This cross member closes one end of a flat welded frame under a wheeled site machine. At 150 mm each side of its middle it meets the centre line of a side member, a 50 mm square tube, level with it and at right angles. Two upright M10 bolts pass through it 80 mm each side of the middle and hold the machinery on top. Each bolt runs in a 16 mm spacer tube as tall as the member, welded in flush at both faces. The bolts bring down up to 1.5 kN together, and on the front member an axle along the outer face takes it to wheels 223 mm each side of the middle. It works outdoors and is washed daily; each frame has two, so 600 a year.

A 50 mm square S235 tube with a 3 mm wall matches the side members. Both ends are mitred at 45°, which makes it 350 mm long on the outside and leaves no open tube end to take in mortar and water.

The bolts need more than a plain hole: tightened on a hollow tube, they would pull its 3 mm walls together. I therefore drill 16.2 mm holes through top and bottom, 160 mm apart, so that the spacer tubes slip in and are welded there to take the clamping force.

Bending is slight. With 0.75 kN at each bolt, 143 mm inside the wheel, the moment is 107 N·m, about 20 MPa at the holes even without the axle's help. Sawing and a drill jig are all it needs before welding and paint.

The model, in FreeCAD:

```python
"""End tube."""

import FreeCAD as App
import Part
from FreeCAD import Vector

TUBE, TUBE_WALL, TUBE_R = 50, 3, 6
RAIL_Y = 150
FOOT_Y = 80
SPACER_TUBE_HOLE = 16.2
length = 2 * RAIL_Y
mitred = True
holes = True

blank = length + 2 * mitred * TUBE


def rounded_bar(side, radius):
    bar = Part.makeBox(blank, side, side, Vector(-blank / 2, -side / 2, -side / 2))
    edges = [e for e in bar.Edges if abs(e.tangentAt(e.FirstParameter).x) > 0.99]
    return bar.makeFillet(radius, edges)


bore = rounded_bar(TUBE - 2 * TUBE_WALL, TUBE_R - TUBE_WALL)
tube = rounded_bar(TUBE, TUBE_R).cut(bore)

if mitred:
    outline = Part.makePolygon(
        [
            Vector(-length / 2 - TUBE, -TUBE, -TUBE),
            Vector(length / 2 + TUBE, -TUBE, -TUBE),
            Vector(length / 2 - TUBE, TUBE, -TUBE),
            Vector(-length / 2 + TUBE, TUBE, -TUBE),
            Vector(-length / 2 - TUBE, -TUBE, -TUBE),
        ]
    )
    mitre = Part.Face(outline).extrude(Vector(0, 0, 2 * TUBE))
    tube = tube.common(mitre)

if holes:
    for x in (-FOOT_Y, FOOT_Y):
        tube = tube.cut(
            Part.makeCylinder(SPACER_TUBE_HOLE / 2, 2 * TUBE, Vector(x, 0, -TUBE))
        )

result = tube
Part.show(result)
```
